In an actuator's thrust bearing, a pair of disc springs lets a turning nut yield a little, so that the force can be measured; this part ends the yield when someone overloads the drive by hand. It lives in the ring-shaped gap between the nut, 14.97 mm in diameter, and the springs' 16.3 mm bore, and it is pressed between flat steel faces with holes of up to 15.4 mm. Fitted, the spring pair is 4.0 mm high; it gives 0.44 mm at the normal cut-off of 1,200 N, which must stay free, and it should never be squeezed below 3.0 mm. The hand can bring 2,500 N. The place is greased and closed, and 20,000 are needed a year.

A plain ring does it, and its height is the real choice. At 3.35 mm it lets the pair yield 0.65 mm. That is 0.21 mm more than at cut-off, so the ring stays out of the measurement, and it still stops the springs 0.35 mm above their limit.

The gap leaves little wall. A bore of 15.1 mm clears the turning nut, and 16.2 mm outside clears the springs, which makes the wall 0.55 mm. On a face with a 15.4 mm hole about 20 mm2 bears, so 2,500 N gives 125 MPa even if the springs took nothing. Should the ring land on one side first, that doubles and passes what mild steel stands. I therefore use 42CrMo4 bar that is already quenched and tempered: it is drilled, turned and parted off in one chucking, with no hardening afterwards to distort so thin a ring.

The part in CadQuery (millimetres):

```python
"""Spring stop. Stands inside a pair of disc springs and takes what a hand adds to the motor's force."""

import cadquery as cq

DISC_H = 2.0
SPRING_STOP_OD, SPRING_STOP_ID, NUT_FLOAT = 16.2, 15.1, 0.65  # the nut yields 0.44 at the cut-off force
height = 2 * DISC_H - NUT_FLOAT

result = (
    cq.Workplane("XY")
    .circle(SPRING_STOP_OD / 2)
    .circle(SPRING_STOP_ID / 2)
    .extrude(height)
)
```
